Inside a surveying telescope, the ranging optics need a common base. Origin: sight line crossing the tilting axis; -y forward, z up.

- It hangs under four ledges at z = -14, with M2.5 threads at (±25, -32) and (±25, -9). The bay is 58 mm wide, from y = -46 to 5, but at this height the objective's cell reaches back to y = -41, and the focusing tube's flange forward to y = 3.
- On top: a 28 mm glass cube, centred on (0, -14) and on the sight line; a 6 mm lens at (0, -34.5), over a laser beam from below. A filter unit, 26 x 11 x 3 mm, is bonded on under that lens.
- Below: a receiver looking up into the cube. Its 24.4 mm pilot must slide by 0.3 mm before bonding.
- Also below: a laser holder on three M2 screws put in from above, at (-17, -34.5), (17, -37) and (17, -28), each against an 8.5 N spring.
- Leads pass through two nylon bushes for 8 mm holes, one on each side.
- No stray reflections. -20 to 50 °C.
- 2,000 a year.

The cube is 28 mm high and must be centred on the sight line, so its base has to lie at z = -14, exactly where the ledges are. A flat plate pulled up against them therefore puts the cube at the right height with no packing.

I laser-cut it from 3 mm 6061, drill the screw holes in a jig and anodise it black. At 57 x 42 mm it fits the bay with 0.5 mm on each side, and lies 1 mm clear of the objective's cell and of the flange. Three springs press up on it with 25.5 N in all, but the head of each one's screw pulls down as hard on the same spot, so they don't bend the plate.

The receiver's hole is 25 mm, giving its pilot 0.3 mm all round. The laser's hole is 4 mm, smaller than the 6 mm lens, so the lens has a rim to be cemented to. The bushes go at (±19, -20), where 3.4 mm of metal remains beside the receiver's hole and 3 mm beside the nearest laser screw. The M2 holes are plain clearance holes, so the screws are free to tilt the holder.

CAD program (build123d, mm):

```python
"""Optics plate."""

import math
from build123d import *

SIDES = (1, -1)


def tan(degrees):
    return math.tan(math.radians(degrees))


CLEAR = {1.6: 1.8, 2: 2.4, 2.2: 2.6, 2.5: 2.9, 2.9: 3.3, 3: 3.4}  # clearance holes
CABLE_BUSH = (6.8, 8, 4)
LEDGES, LEDGE_Z = [(s * 25, y) for s in SIDES for y in (-32, -9)], -14
SPLITTER_Y = -14
RECEIVER_SEAT = 25
OPTICS_PLATE, OPTICS_PLATE_Y, RANGING_LASER_Y = (57, 42, 3), -19, -34.5
BEAM_HOLE = 4
LASER_SCREWS = [(-17, RANGING_LASER_Y), (17, -37), (17, -28)]
OPTICS_HOLES = [(s * 19, -20) for s in SIDES]  # cable ways
ADD = Mode.ADD
CUT = Mode.SUBTRACT
RIGHT = (1, 0, 0)
BACK = (0, 1, 0)
UP = (0, 0, 1)
DOWN = (0, 0, -1)


def on(z, points):
    return [(x, y, z) for x, y in points]


def facing(at, way):
    """The plane through a point whose normal is way; its x runs along X, or along Y if way does."""
    return Plane(at, x_dir=BACK if abs(way[0]) > 0.999 else RIGHT, z_dir=way) if abs(way[0]) in (0, 1) else Plane(at, x_dir=DOWN, z_dir=way)


def rod(d, length, at=(0, 0, 0), way=UP, mode=ADD, draft=0):
    """A round boss or hole from a point, or from each of a list of points; with draft it narrows along the way."""
    foot = (Align.CENTER, Align.CENTER, Align.MIN)
    with Locations(*[facing(p, way).location for p in (at if isinstance(at, list) else [at])]):
        if draft:
            Cone(d / 2, d / 2 - length * tan(draft), length, align=foot, mode=mode)
        else:
            Cylinder(d / 2, length, align=foot, mode=mode)


def pad(width, height, radius, length, at=(0, 0, 0), way=UP, mode=ADD, draft=0):
    """A rectangular pad or pocket with round corners, placed like a rod."""
    with BuildSketch(facing((0, 0, 0), way)) as outline:
        RectangleRounded(width, height, radius) if radius else Rectangle(width, height)
    solid = extrude(outline.sketch, amount=length, taper=draft, mode=Mode.PRIVATE)
    add([Pos(p) * solid for p in (at if isinstance(at, list) else [at])], mode=mode)


width, length, thick = OPTICS_PLATE
with BuildPart() as plate:
    pad(width, length, 4, thick, (0, OPTICS_PLATE_Y, LEDGE_Z), DOWN)
    rod(CLEAR[2.5], thick, on(LEDGE_Z, LEDGES), DOWN, CUT)
    rod(CLEAR[2], thick, on(LEDGE_Z, LASER_SCREWS), DOWN, CUT)
    rod(RECEIVER_SEAT, thick, (0, SPLITTER_Y, LEDGE_Z), DOWN, CUT)
    rod(BEAM_HOLE, thick, (0, RANGING_LASER_Y, LEDGE_Z), DOWN, CUT)
    rod(CABLE_BUSH[1], thick, on(LEDGE_Z, OPTICS_HOLES), DOWN, CUT)

result = plate.part
```
